The front half of a handheld instrument's case meets the rear on a flat plane, 79.6 mm wide (foot 80.4) and arched to 128 above the base, and may stand 15 forward. With x from the centre, heights from the base and depths forward, it carries at depth 7.25 a board on screws at (±8.2, 53.8), (±12, 74.8), (±32.5, 85.5) and (±12, 120), the rear half's screws at (±32.5, 118), and a metal frame at depth 8.5 on screws at (-22, 16.5) and (13.5, 23.5); its face takes a 0.25 mm printed film, 65.8 wide, over six 9.5 mm flexing keys (x 0 and ±16.4, heights 47.6 and 60) and a 58 x 37.5 x 0.5 window centred at 97.4. A 7.6 mm square jack, centred on the parting, leaves the top at x 22.5, a 4 mm feed screw at height 28, also centred there, ends in a 3 mm journal at x 38.2, a hand's 20 N on top must reach the frame, and oily fingers wipe the face; 2,000 a year. The base is the underside of a 0.91 mm sole, which screws to the frame and must stay clear of the case. Marks at the foot of the face show a stylus's travel, from x -30 to between -18.5 and -16.

Bosses at two depths, openings and a recessed face in one piece, 2,000 times a year, point to injection-moulded ABS. The side walls are 2 mm and the face 2.3, with 1° of draft.

The film lies in a recess 0.5 mm deep, so its edge sits 0.25 mm below the face and wiping doesn't lift it. The window has its own 0.5 mm rebate beneath. Round each key a 15 mm circle is sunk another 0.2 mm, which keeps glue off the film there and lets it flex.

The bosses are 4.6 mm across with 1.8 mm pilots for 2.2 mm tapping screws. The two under the frame stand 4.2 mm high; a push at the right end of the top puts 32 N on the nearer, or 32 x 4.2 / 10.3 = 13 MPa at the root, which ABS carries. A 1.5 mm lip along the parting locates the rear half.

The part in FreeCAD (millimetres):

```python
"""Front shell, lying on its parting plane: x across, y up from the base, z forward."""

import FreeCAD as App
import Part
from FreeCAD import Vector
from math import asin, atan2, cos, degrees, pi, radians, sin, sqrt, tan

CASE_W, CASE_H, HALF_D = 79.6, 128, 15
ARCH_R, CORNER_R, EDGE_R = 280, 5.5, 3
FLARE, FLARE_H = 0.4, 4
WALL, FACE_WALL, DRAFT, CORE_DRAFT = 2, 2.3, 1, 0.5
LIP_H = 1.5
PLAY = 0.1
FACE_IN = HALF_D - FACE_WALL
SOLE_T = 0.91
CASE_FOOT = SOLE_T + PLAY  # the sole bears on the frame alone
SOCKET_X = 22.5
SOCKET_NECK = 7.6
SOCKET_TILT = degrees(asin(SOCKET_X / ARCH_R))
SOCKET_H = CASE_H - ARCH_R * (1 - cos(radians(SOCKET_TILT)))
MARKS_X, MARK_H, MARK_L, MARK_W = (-30, -18.5, -16), 3.7, 2.8, 0.5
BOSS_D, PILOT_D, PILOT_END = 4.6, 1.8, 13.6  # for 2.2 tapping screws
CASE_SCREWS = [(x, 118) for x in (-32.5, 32.5)]
PANEL_W, PANEL_FOOT_W, PANEL_TOP, PANEL_WAIST, PANEL_FOOT, PANEL_R = 65.8, 45.6, 120, 69, 6.5, 4.5
RECESS = 0.5
EMBOSS = 0.3
KEY_GAP = 0.05
KEY_OPENING = (14.4, 11.2)
KEY_RELIEF = (15, 0.2)
PANEL_Z = HALF_D - RECESS
KEY_PITCH = 16.4
KEY_ROWS = (60, 47.6)
KEYS = [(i * KEY_PITCH, h) for h in KEY_ROWS for i in (-1, 0, 1)]
LCD_H = 97.4
RIM = (54, 33.5)
RIM_R = 2
PANE, PANE_T = (58, 37.5), 0.5
STRIP_SCREWS = (12, 22.6)
SWITCH_H = 7.5
BOARD_FRONT = PANEL_Z + EMBOSS - KEY_GAP - SWITCH_H
BOARD_SCREWS = [(s * x, h) for x, h in ((KEY_PITCH / 2, sum(KEY_ROWS) / 2), (32.5, 85.5), *((STRIP_SCREWS[0], LCD_H + i * STRIP_SCREWS[1]) for i in (-1, 1))) for s in (-1, 1)]
GUIDE_H = 16.5
FEED_H = 28
FRAME_TOP = 34
FRAME_X = 36
FRAME_WALL = 4
FRAME_FRONT = -8.5
WALL_X = FRAME_X - FRAME_WALL / 2
FRAME_SCREWS = [(-22, GUIDE_H), (13.5, 23.5)]
UP = Vector(0, 0, 1)


def arc(x, y, r, start, end, z):
    """Three points of an arc round (x, y)."""
    return [Vector(x + r * cos(a), y + r * sin(a), z) for a in (start, (start + end) / 2, end)]


def profile(chain):
    """A closed wire through arcs and single points, joined by lines."""
    edges = []
    for i, points in enumerate(chain):
        last = chain[i - 1][-1]
        if last.distanceToPoint(points[0]) > 1e-6:
            edges.append(Part.LineSegment(last, points[0]).toShape())
        if len(points) == 3:
            edges.append(Part.Arc(*points).toShape())
    return Part.Wire(edges)


def arched(right, top, z):
    """A symmetric outline from its right side, foot first, under an arched top."""
    left = [[Vector(-p.x, p.y, p.z) for p in reversed(points)] for points in reversed(right)]
    return profile(right + [[right[-1][-1], Vector(0, top, z), left[0][0]]] + left)


def prism(wire, height):
    return Part.Face(wire).extrude(Vector(0, 0, height))


def polygon(points):
    return Part.makePolygon(points + points[:1])


def case_outline(inset=0, draft=0, z=0):
    """The case at its parting; inside the wall it runs out past the open foot."""
    shrink = inset + draft
    arch_y = CASE_H - ARCH_R
    x = CASE_W / 2 - CORNER_R
    y = arch_y + sqrt((ARCH_R - CORNER_R) ** 2 - x**2)
    if inset:
        foot = [Vector(CASE_W / 2 - shrink, -10, z)]
    else:  # the flare runs on below the foot, which is trimmed later
        flare_r = (FLARE**2 + FLARE_H**2) / (2 * FLARE)
        foot = arc(CASE_W / 2 + flare_r, CASE_FOOT + FLARE_H, flare_r + shrink, pi + 0.3, pi, z)
    corner = arc(x, y, CORNER_R - shrink, 0, atan2(y - arch_y, x), z)
    return arched([foot, corner], CASE_H - shrink, z)


def case_half(inset=0, depth=HALF_D):
    slope = tan(radians(DRAFT))
    half = Part.makeLoft([case_outline(inset), case_outline(inset, depth * slope, depth)], True, True)
    rim = [e for e in half.Edges if all(v.Z > depth - 0.01 for v in e.Vertexes) and e.CenterOfMass.y > 0]
    half = half.makeFillet(EDGE_R - inset, rim)
    if not inset:  # drafted foot
        low, high = -HALF_D, 2 * HALF_D
        below = polygon([
            Vector(-CASE_W, -20, low),
            Vector(-CASE_W, CASE_FOOT + low * slope, low),
            Vector(-CASE_W, CASE_FOOT + high * slope, high),
            Vector(-CASE_W, -20, high),
        ])
        half = half.cut(Part.Face(below).extrude(Vector(2 * CASE_W, 0, 0)))
    return half


def panel_outline(grow=0, z=0):
    half, foot_half = PANEL_W / 2, PANEL_FOOT_W / 2
    arch_y = CASE_H - ARCH_R
    r = PANEL_R + grow
    # flank, tangent to the side at the waist
    dx, dy = half - foot_half, PANEL_WAIST - PANEL_FOOT
    flank_r = (dx**2 + dy**2) / (2 * dx)
    flank_x = half - flank_r
    foot_y = PANEL_FOOT + PANEL_R
    foot_x = flank_x + sqrt((flank_r - PANEL_R) ** 2 - (foot_y - PANEL_WAIST) ** 2)
    foot_a = atan2(foot_y - PANEL_WAIST, foot_x - flank_x)
    shoulder_x = half - PANEL_R
    shoulder_y = arch_y + sqrt((PANEL_TOP - arch_y - PANEL_R) ** 2 - shoulder_x**2)
    right = [
        arc(foot_x, foot_y, r, -pi / 2, foot_a, z),
        arc(flank_x, PANEL_WAIST, flank_r + grow, foot_a, 0, z),
        arc(shoulder_x, shoulder_y, r, 0, atan2(shoulder_y - arch_y, shoulder_x), z),
    ]
    return arched(right, PANEL_TOP + grow, z)


def socket_notch(side):
    height = LIP_H + 1 + SOCKET_NECK / 2 + PLAY
    sections = []
    for z, inset in ((0, 0), (height, height * tan(radians(DRAFT)))):
        x, y = (SOCKET_NECK + 3 * PLAY) / 2 - inset, 2 * WALL - inset
        sections.append(polygon([Vector(-x, -y, z), Vector(x, -y, z), Vector(x, y, z), Vector(-x, y, z)]))
    notch = Part.makeLoft(sections, True, True)
    notch.Placement = App.Placement(Vector(side * SOCKET_X, SOCKET_H, -LIP_H - 1), App.Rotation(UP, -side * SOCKET_TILT))
    return notch


def feed_relief():  # room in lip and wall for the feed screw's end
    return Part.makeBox(WALL, 6, 5, Vector((CASE_W - WALL) / 2 - WALL, FEED_H - 3, -2.5))


def frame_rib(x):
    """A rib that widens towards the face, with its corners rounded by the draft."""
    w, l, h = 1.1 / 2, (FRAME_TOP - 8) / 2, FACE_IN + FRAME_FRONT
    grow = h * tan(radians(DRAFT))
    across = polygon([Vector(-w, -l, 0), Vector(w, -l, 0), Vector(w + grow, -l, h), Vector(-w - grow, -l, h)])
    along = polygon([Vector(-w, -l, 0), Vector(-w, l, 0), Vector(-w, l + grow, h), Vector(-w, -l - grow, h)])
    rib = Part.Face(across).extrude(Vector(0, 2 * l, 0))
    parts = [Part.Face(along).extrude(Vector(2 * w, 0, 0))]
    for i, (sx, sy) in enumerate(((1, 1), (-1, 1), (-1, -1), (1, -1))):
        corner = Part.makeCone(0, grow, h, Vector(0, 0, 0), UP, 90)
        corner.rotate(Vector(0, 0, 0), UP, 90 * i)
        corner.translate(Vector(sx * w, sy * l, 0))
        parts.append(corner)
    rib = rib.multiFuse(parts).removeSplitter()
    rib.translate(Vector(x, FRAME_TOP / 2, -FRAME_FRONT))
    return rib


def rounded_box(width, height, r, bottom, depth):
    """A block with rounded corners, centred on the display."""
    box = Part.makeBox(width, height, depth, Vector(-width / 2, LCD_H - height / 2, bottom))
    corners = [e for e in box.Edges if abs(e.Vertexes[0].Z - e.Vertexes[-1].Z) > depth / 2]
    return box.makeFillet(r, corners)


def key_slot(x, y):
    r = KEY_OPENING[1] / 2
    reach = KEY_OPENING[0] / 2 - r
    ends = [arc(x + reach, y, r, -pi / 2, pi / 2, FACE_IN), arc(x - reach, y, r, pi / 2, 3 * pi / 2, FACE_IN)]
    return prism(profile(ends), FACE_WALL)


shell = case_half().cut(case_half(WALL, FACE_IN))

# lip
lip = prism(case_outline(WALL / 2 + PLAY), -LIP_H).cut(prism(case_outline(WALL), -LIP_H))
lip = lip.cut(Part.makeBox(2 * CASE_W, 20 + SOLE_T + FLARE_H, 2 * LIP_H, Vector(-CASE_W, -20, -1.5 * LIP_H)))
shell = shell.fuse(lip).removeSplitter()
shell = shell.cut([socket_notch(1), feed_relief()])

# bosses
bosses, pilots = [], []
for places, top in ((BOARD_SCREWS + CASE_SCREWS, BOARD_FRONT), (FRAME_SCREWS, -FRAME_FRONT)):
    boss_h, pilot_h = FACE_IN - top, PILOT_END - top
    for x, y in places:
        base = Vector(x, y, top)
        bosses.append(Part.makeCone(BOSS_D / 2, BOSS_D / 2 + boss_h * tan(radians(DRAFT)), boss_h, base))
        pilots.append(Part.makeCone(PILOT_D / 2, PILOT_D / 2 - pilot_h * tan(radians(CORE_DRAFT)), pilot_h, base))
# ribs under the frame
ribs = [frame_rib(x) for x in (-WALL_X, WALL_X)]
shell = shell.multiFuse(bosses + ribs).removeSplitter()
shell = shell.cut(pilots)

# overlay recess
shell = shell.cut(prism(panel_outline(0.3, PANEL_Z), RECESS))
front = max(shell.Faces, key=lambda f: f.CenterOfMass.z)
recess_edges = [e for w in front.Wires if not w.isSame(front.OuterWire) for e in w.Edges]
shell = shell.makeChamfer(0.4, recess_edges)

# window rebate
shell = shell.cut(rounded_box(PANE[0] + 4 * PLAY, PANE[1] + 4 * PLAY, RIM_R, PANEL_Z - PANE_T, PANE_T))

# the overlay is left unglued round each key
reliefs = [Part.makeCylinder(KEY_RELIEF[0] / 2, KEY_RELIEF[1], Vector(x, y, PANEL_Z - KEY_RELIEF[1])) for x, y in KEYS]
shell = shell.cut(reliefs[0].multiFuse(reliefs[1:]).removeSplitter())

# display and key openings
openings = [rounded_box(RIM[0] + 2 * PLAY, RIM[1] + 2 * PLAY, RIM_R + PLAY, FACE_IN, FACE_WALL)]
openings += [key_slot(x, y) for x, y in KEYS]
shell = shell.cut(openings)

# travel marks
marks = [Part.makeBox(MARK_W, MARK_L, 0.4, Vector(x - MARK_W / 2, MARK_H - MARK_L / 2, HALF_D - 0.4)) for x in MARKS_X]
marks.append(Part.makeBox(MARKS_X[2] - MARKS_X[1], MARK_W, 0.4, Vector(MARKS_X[1], MARK_H - MARK_W / 2, HALF_D - 0.4)))
shell = shell.cut(marks[0].multiFuse(marks[1:]).removeSplitter())

result = shell.removeSplitter()
Part.show(result)
```
